A yellow X on a mast tells ships that a buoy is a special mark. Four upright plates at right angles round a polyethylene hub make the X visible from all sides, and this is the one that also has an antenna's bracket on its face. The hub is 28 mm across and 108 high. From its centre, the arms must slope at 45 degrees up and down and reach 300 mm. The bracket is clamped by two M4 bolts, 30 mm from the axis and 12 and 46 mm above the centre; a metal stay on the other face leads its load to the mast. A sideways knock of 150 N on the whole mark puts 75 N on this plate, spread over both arms. Sun, salt and wind act all year. Make 20 yearly.

Two arms from one hub make a flat V-shaped plate, so it is routed from 6 mm yellow HDPE sheet, which welds to the hub and keeps its colour without paint.

The arms are 55 mm wide. Where they merge at the hub, the plate is then 106 mm high, which just uses the hub's 108 mm for its weld. With 37.5 N in the middle of an arm's free 272 mm, the bending is 5.1 N m on 55 x 6 mm, or 15 MPa, against about 23 MPa at yield. Thicker sheet would be stiffer, but this weight sits at the very top of the buoy.

The inner corner between the arms has a 3.5 mm radius, which the router leaves anyway and which spares the plastic a notch. Two 4.5 mm holes pass the bracket's bolts; the plate is only clamped there, as the stay takes the antenna's load.

CAD program (build123d, mm):

```python
"""Antenna vane, drawn lying flat: from the hub's centre, with x outward and y up."""

import math
from build123d import *

CLEAR = {2.5: 2.7, 3: 3.4, 4: 4.5, 5: 5.5, 6: 6.6, 8: 9}  # clearance holes
ARM_W, ARM_L, VANE_T = 55, 300, 6
HUB_D = 28
BRACKET_X = -30
BRACKET_HOLES = (12, 46)


def make_topmark_vane():
    with BuildPart() as vane:
        with BuildSketch():
            for slope in (-45, 45):
                Rectangle(2 * ARM_L, ARM_W, rotation=slope)
            split(bisect_by=Plane.YZ.offset(HUB_D / 2))
        extrude(amount=VANE_T / 2, both=True)
        fillet(vane.edges().filter_by(Axis.Z).sort_by_distance((ARM_W / math.sqrt(2), 0, 0))[0], 3.5)  # the cutter's corner
    return vane.part


with BuildPart() as vane:
    add(make_topmark_vane())
    with Locations(*[(-BRACKET_X, z) for z in BRACKET_HOLES]):
        Hole(CLEAR[4] / 2)

result = vane.part
```
